An exoskeleton's arm follows the wearer's shoulder blade on two level links. Yours is the first, between the back and the second link.

Datum: the upright pin at the back end. The second pin is parallel to it, 100 mm away. At both ends a neighbour's tongue, 24 mm high and 17 mm wide round the pin, holds a hardened 8 mm pin, 40 mm long. Your link turns on it in flanged plastic bushes, 8 × 10 × 7.5 with a flange 15 × 1, and wants 0.2 mm of end play. Flat faces on both neighbours stop the link; they expect an edge 9.5 mm from the pin along the link and 8.5 mm aside.

It carries up to 150 N downward and up to 30 N·m, as bending in the upright plane or as twist along the link. There is no greasing, and it gets wet. The wearer carries every gram. We need 80 a year.

Tongue, flanges and play add up to a fork gap of 26.2 mm, the same at both ends. Ears 7 mm thick hold the bushes and make the ends 40.2 mm high. The bushes' seats are then 32.7 mm apart, and 30 N·m loads each with 920 N, about 18 MPa.

The fork's floor lies 9.5 mm from the pin and is 17 mm wide, so its edges are the stops. Its corners are relieved with R3.5: a cutter leaves them round, and the floor between stays flat.

Between the forks the link tapers to a bar 17 × 18 mm with a 13 mm bore, which sees 30,000 / 760 = 39 MPa in bending, and a shear of much the same size in twist. The drill goes in through the open fork and runs out in the other, so nothing has to be plugged.

Ears and bar in one piece at this volume mean milling from the block, in 7075-T6, anodised against the wet.

The part in CadQuery (millimetres):

```python
"""Inner link."""

import cadquery as cq

CHAIN_L = 100

# pressed into a tongue, and borne by both ears of a fork
ARM_HINGE_PIN_BUSH = 10
ARM_HINGE_PIN_BARREL = 26.2

EYE_PLAY = 1
CHAIN_W = 17
CHAIN_H = 18
CHAIN_BORE = 13
CHAIN_BLEND = 20
CLEVIS_EAR = 7
CLEVIS_RELIEF = 3.5
CLEVIS_TAPER = (14, 30)
LEAD_IN = 0.3

EYE_R = CHAIN_W / 2
CLEVIS_FLOOR = EYE_R + EYE_PLAY
CLEVIS_H = ARM_HINGE_PIN_BARREL + 2 * CLEVIS_EAR
EYES = [(0, 0), (CHAIN_L, 0)]


def inner_link_side():
    """A fork at each end; the corners of its gap are relieved, so that they are round and its floor is flat."""
    half = [(-CLEVIS_FLOOR, CLEVIS_H / 2), (CLEVIS_TAPER[0], CLEVIS_H / 2), (CLEVIS_TAPER[1], CHAIN_H / 2)]
    top = half + [(CHAIN_L - x, z) for x, z in half[::-1]]
    waist = cq.selectors.BoxSelector(
        (CLEVIS_TAPER[1] - 1, -CHAIN_W, -CLEVIS_H / 4),
        (CHAIN_L - CLEVIS_TAPER[1] + 1, CHAIN_W, CLEVIS_H / 4),
    )
    side = (
        cq.Workplane("XZ")
        .polyline([(x, -z) for x, z in top] + top[::-1])
        .close()
        .extrude(CHAIN_W, both=True)
        .edges("|Y")
        .edges(waist)
        .fillet(CHAIN_BLEND)
    )
    gaps = (
        cq.Workplane("XZ")
        .pushPoints(EYES)
        .rect(2 * CLEVIS_FLOOR, ARM_HINGE_PIN_BARREL)
        .extrude(CHAIN_W, both=True)
    )
    reliefs = (
        cq.Workplane("XZ")
        .center(CHAIN_L / 2, 0)
        .rarray(CHAIN_L - 2 * CLEVIS_FLOOR, ARM_HINGE_PIN_BARREL - 2 * CLEVIS_RELIEF, 2, 2)
        .circle(CLEVIS_RELIEF)
        .extrude(CHAIN_W, both=True)
    )
    return side.cut(gaps).cut(reliefs)


def make_inner_link():
    bore = (
        cq.Workplane("YZ", origin=(CLEVIS_FLOOR, 0, 0))
        .circle(CHAIN_BORE / 2)
        .extrude(CHAIN_L - 2 * CLEVIS_FLOOR)
    )
    return (
        cq.Workplane("XY")
        .center(CHAIN_L / 2, 0)
        .slot2D(CHAIN_L + CHAIN_W, CHAIN_W)
        .extrude(CLEVIS_H / 2, both=True)
        .intersect(inner_link_side())
        .faces(">Z")
        .workplane(origin=(0, 0, 0))
        .pushPoints(EYES)
        .cskHole(ARM_HINGE_PIN_BUSH, ARM_HINGE_PIN_BUSH + 2 * LEAD_IN, 90)
        .cut(bore)
    )


result = make_inner_link()
```
